This piece grips the far side of a plastic tote: it presses against the rim and hooks under it. It rides on a vertical guide rail that lifts it clear between picks.

Datum: the rail's middle, its back face, and the jaw's lower tip, in mm.
- Rail: 15 wide, with M4 screw holes 44 and 104 above the tip.
- A lifting link ends 9 to the left of the middle. Its end face spans 44 to 75 above the tip and has two M4 threads at 58 and 69, 5.6 from the rail's back.
- Rim: underside 27 above the tip, standing out 12 from the wall. Its three flanges are 2.5 thick and flush at their edges, with undersides 27, 54 and 73.5 above the tip.
- Open, the rim is 46 in front of the rail's back, give or take 10.
- Load: 196 N down, centred 36 left of the middle; 124 N pressing.
- 20 a year, moved at every pick.

Two jobs give two shapes. A bar 18 mm wide, 14 mm thick and 130 mm long sits on the rail and presses the rim. At its foot a toe hooks under the rim. The toe is 90 mm wide, so that it is centred on the load and ends flush with the bar, and it reaches 11.2 mm in, 0.8 mm short of the wall. Over the 9.7 mm of its flat that lie under the rim the plastic sees 196 N / 873 mm² = 0.2 MPa. Open, the toe stays at least 11 mm clear of the rim.

The upper part of the bar has 15 V-grooves, 2 mm deep at 4.6 mm pitch. Each is 4 mm wide at its mouth, so the 2.5 mm edge of the top flange settles 0.7 mm into the groove at 74.8 mm and can't slip upward. With grooves all the way down, the lowest flange would meet the plain 4.4 mm strip above the toe and the middle one a land, which would keep the top one out too. So the face lies 1 mm back from the toe up to 58 mm above the tip, and clears those two flanges by 0.3 mm. The toe stands 10.5 mm out from the grooved face; at 11.5 mm it would meet the wall 0.2 mm before the flange had settled.

The teeth need a hard surface and the ram a light load. Aluminium 7075-T6 with a 40 µm hard anodised coat gives both. The jaw is milled from plate, the teeth with the point of a chamfer mill. The rail's screws enter from behind and the link's from the side, with sunk heads.

The part in CadQuery (millimetres):

```python
"""Jaw. Its back lies on z = 0, its tip on y = 0."""

import cadquery as cq

PITCH = {2: 0.4, 3: 0.5, 4: 0.7, 5: 0.8, 6: 1, 8: 1.25, 12: 1, 16: 1.5}  # M12 and M16 are fine threads
TAP_DRILL = {3: 2.5, 4: 3.3, 5: 4.2, 6: 5, 8: 6.8, 12: 11}
CLEARANCE = {3: 3.4, 4: 4.5, 5: 5.5, 6: 6.6, 8: 9}
COUNTERBORE = {3: 6, 4: 8, 5: 9.5, 6: 11, 8: 14}
SINK = {d: d + 0.4 for d in COUNTERBORE}  # depth of a counterbore


def row(count, pitch, middle=0):
    return [middle + (k - (count - 1) / 2) * pitch for k in range(count)]


TOTE_RECESS = 12
LEDGE_Z = 173  # underside of the rim's lowest flange, which the toe carries
RAIL_PITCH = 60
GUIDE_H = 24
RAIL_SEAT, BLOCK_SEAT = 2, 1  # depth of the milled seats
RAM_RAIL = 176
RAIL_HOLES = {RAM_RAIL: row(3, RAIL_PITCH, 4)}
RAM_STROKE = 80
FRAME_Z = 522
CARRIAGE_T = 11
TOP_T = 9
UPPER_FACE = FRAME_Z + RAIL_SEAT - GUIDE_H  # mounting face of the upper blocks
CARRIAGE_Z = UPPER_FACE + BLOCK_SEAT - CARRIAGE_T
LOWER_FACE = CARRIAGE_Z + RAIL_SEAT - GUIDE_H
SIDE_TOP = LOWER_FACE + BLOCK_SEAT - TOP_T
TIP_Z = 146
LIP_D, LIP_H, LIP_ENTRY, LIP_CHAMFER = TOTE_RECESS - 0.5, LEDGE_Z - TIP_Z, 1.5, 4
SLIM_COVER = 6
PISTON_T = 27
RAM_NOSE = 30  # rod's shoulder before the body, rod in; the ram's rod is ordered longer
NUT_GAP, NUT_T = 1, 4


def cylinder_length(cover, stroke):
    return stroke + PISTON_T + 2 * cover


RAM_RAIL_Z = 254
JAW_W, JAW_T, JAW_L, TOOTH_PITCH, TOOTH_DEEP, TEETH = 18, 14, 130, 4.6, 2, 15
JAW_RELIEF, JAW_RELIEF_TOP = 1, 58  # the face lies back up to this height, so that only the rim's top flange meets the jaw, in a groove
TOE_W, TOE_R, JAW_TAP = 90, 8, 7.5  # the toe hooks under the rim
JOINT_L = 28
LINK_Z = SIDE_TOP - cylinder_length(SLIM_COVER, RAM_STROKE) - RAM_STROKE - RAM_NOSE - NUT_GAP - NUT_T - JOINT_L
LINK_SCREWS = (6, 17)
LINK_SCREW_Y = 5.6


def tapped(points, d, depth):
    """Blind threads at their major diameter, up from z = 0, each with two pitches of drilled hole under it."""
    places = cq.Workplane("XY").pushPoints(points)
    thread = places.circle(d / 2).extrude(depth)
    drilled = places.circle(TAP_DRILL[d] / 2).extrude(depth + 2 * PITCH[d])
    return thread.union(drilled)


JAW_SCREWS = [RAM_RAIL_Z - y - TIP_Z for y in RAIL_HOLES[RAM_RAIL][1:]]
TOOTH_GAPS = [JAW_L - TOOTH_PITCH * (k + 1) for k in range(TEETH)]

right, left, tip = JAW_W / 2, -JAW_W / 2, JAW_W / 2 - TOE_W
low_face = JAW_T - JAW_RELIEF

jaw = (
    cq.Workplane("XY")
    .polyline([(tip, 0), (right, 0), (right, JAW_L), (left, JAW_L), (left, LIP_H), (tip, LIP_H)])
    .close()
    .extrude(low_face)
    .edges(cq.selectors.NearestToPointSelector((left, LIP_H, low_face / 2)))
    .fillet(TOE_R)
)

# carries the teeth
land = (
    cq.Workplane("XY")
    .box(JAW_W, JAW_L - JAW_RELIEF_TOP, JAW_RELIEF, centered=False)
    .translate((left, JAW_RELIEF_TOP, low_face))
)
lip = (
    cq.Workplane("XY")
    .box(TOE_W, LIP_H, LIP_D, centered=False)
    .faces(">Z").edges(">Y").chamfer(LIP_ENTRY)
    .faces(">Z").edges("<Y").chamfer(LIP_CHAMFER)
    .translate((tip, 0, low_face))
)
jaw = jaw.union(land).union(lip)

gaps = (
    cq.Workplane("YZ")
    .pushPoints([(y, JAW_T) for y in TOOTH_GAPS])
    .polygon(4, 2 * TOOTH_DEEP)
    .extrude(TOE_W, both=True)
)
jaw = jaw.cut(gaps).cut(tapped([(0, y) for y in JAW_SCREWS], 4, JAW_TAP))

result = (
    jaw.copyWorkplane(cq.Workplane("YZ", origin=(right, 0, 0)))
    .pushPoints([(LINK_Z + z - TIP_Z, LINK_SCREW_Y) for z in LINK_SCREWS])
    .cboreHole(CLEARANCE[4], COUNTERBORE[4], SINK[4])
)
```
